- Last-resort stop for a robot's shoulder: it must take 635 J once, without rebound, and is then replaced.
- Datum: the M6 thread in a flat milled seat. z points against the blow.
- The striker is a steel post, 30 mm in diameter, centred on x = 0 with its axis along y. It covers y = −32 to −11 and moves down z on a flat arc that stays within 5 mm of x = 0. It stands out of a flat face of the arm at y = −32, which moves with it and must clear the part.
- The seat is flat over x ±16, y −26 to +10. A ledge about 4 mm high runs along y = +10.
- The seat can take no more than 20 kN.
- In normal work the post comes no nearer to the seat than 86 mm.
- Oil mist, room temperature.
- 800 a year, plus spares.

Absorbing 635 J without rebound calls for a material that flows. HDPE does so at about 25 MPa. The post overlaps the block by 30 × 19 mm, so it ploughs in at about 14 kN, below the seat's limit. Over 55 mm, less the entry of its round nose, that takes some 720 J. The flow stress under a real blow has to be tested.

The block is 80 mm long, which leaves 25 mm unploughed. It is 32 mm wide, and reaches from y = −30 to the ledge at +10, which keeps it from turning. The screw's 12 mm hole ends at y = −6, 5 mm clear of the post's path, so the post never meets steel. At the bottom the hole narrows to 8 mm for a metal sleeve, because plastic under a screw head would creep and loosen it.

It is sawn from bar and drilled from the end.

CAD program (build123d, mm):

```python
"""Shoulder buffer."""

from collections import namedtuple
from build123d import *

HERE = Location()
STOCK = 3
STANDS = (Align.CENTER, Align.CENTER, Align.MIN)


def up(z):
    return Pos(0, 0, z)


Block = namedtuple("Block", "size screw")  # the screw's offset from the block's middle, along +y
SHOULDER_BLOCK = Block((32, 40, 80), 10)
BUFFER_GRIP = 8
BUFFER_SLEEVE_D = 8


def faced(places, d, height=STOCK + 2):
    with Locations(*places):
        Cylinder(d / 2, height, align=STANDS, mode=Mode.SUBTRACT)


block = SHOULDER_BLOCK

with BuildPart() as piece:
    with Locations((0, -block.screw)):
        Box(*block.size, align=STANDS)
    faced([HERE], BUFFER_SLEEVE_D, BUFFER_GRIP)
    faced([up(BUFFER_GRIP - 0.2)], 12, block.size[2])

result = piece.part
```
